A 19 kg battery slides into an indoor robot from behind and rests on two rails. Design the rail; 300 are needed a year.

Datum: x runs rearward from the wheel axle, z up from the base plate's top.

- The rails stand on the 8 mm base plate, 60 mm either side of the centreline.
- The battery's underside lies at z = 10. Its front face must stop at x = 34; its rear is at x = 296.
- The battery arrives from rails on the opened door, also 10 mm high, which begin at x = 299. It must not catch at the step between them.
- Everything behind x = 292 stays free for the door.
- Under the plate, a 7 mm pillar stands on the rail's line at x = 120, and a contact block begins at x = 210.
- Each rail bears 93 N, and 20 N against its stop in hard braking.
- The battery slides dry, by hand.

The rail must slide without grease, carry little and stop the battery in one place. Acetal does the sliding, and a profile laser cut from 10 mm sheet gives rail and stop in one piece.

The rail runs from x = 22 to 290 and is 10 mm high. At the rear its top falls 3 mm over 12 mm, so a battery that sags between the two sets of rails rides up instead of catching.

The stop is 12 mm long and rises 14 mm above the rail. With 20 N at its tip, its root sees 20 × 14/(10 × 12²/6) = 1.2 MPa, which leaves plenty for a battery pushed home hard.

Two M4 threads go up through the rail at x = 70 and 185, clear of the pillar and the contact block. The screws come from below, so nothing stands in the battery's way.

CAD program (OpenSCAD, mm):

```openscad
// Battery runner.

$fn = 96;

BATTERY_X0 = 34;
RUNNER_H = 10;
RUNNER_T = 10;
RUNNER_SCREWS = [70, 185];
FLAP_X = 294;

eps = 0.01;

module runner() {
    stop = BATTERY_X0 - 12;
    end = FLAP_X - 4;

    difference() {
        rotate([90, 0, 0])
            linear_extrude(height = RUNNER_T, center = true)
                polygon([
                    [stop, 0],
                    [end, 0],
                    [end, RUNNER_H - 3],
                    [end - 12, RUNNER_H],
                    [BATTERY_X0, RUNNER_H],
                    [BATTERY_X0, RUNNER_H + 14],
                    [stop, RUNNER_H + 14]
                ]);

        for (x = RUNNER_SCREWS)
            translate([x, 0, -eps])
                cylinder(d = 4, h = RUNNER_H + 2 * eps);
    }
}

runner();
```
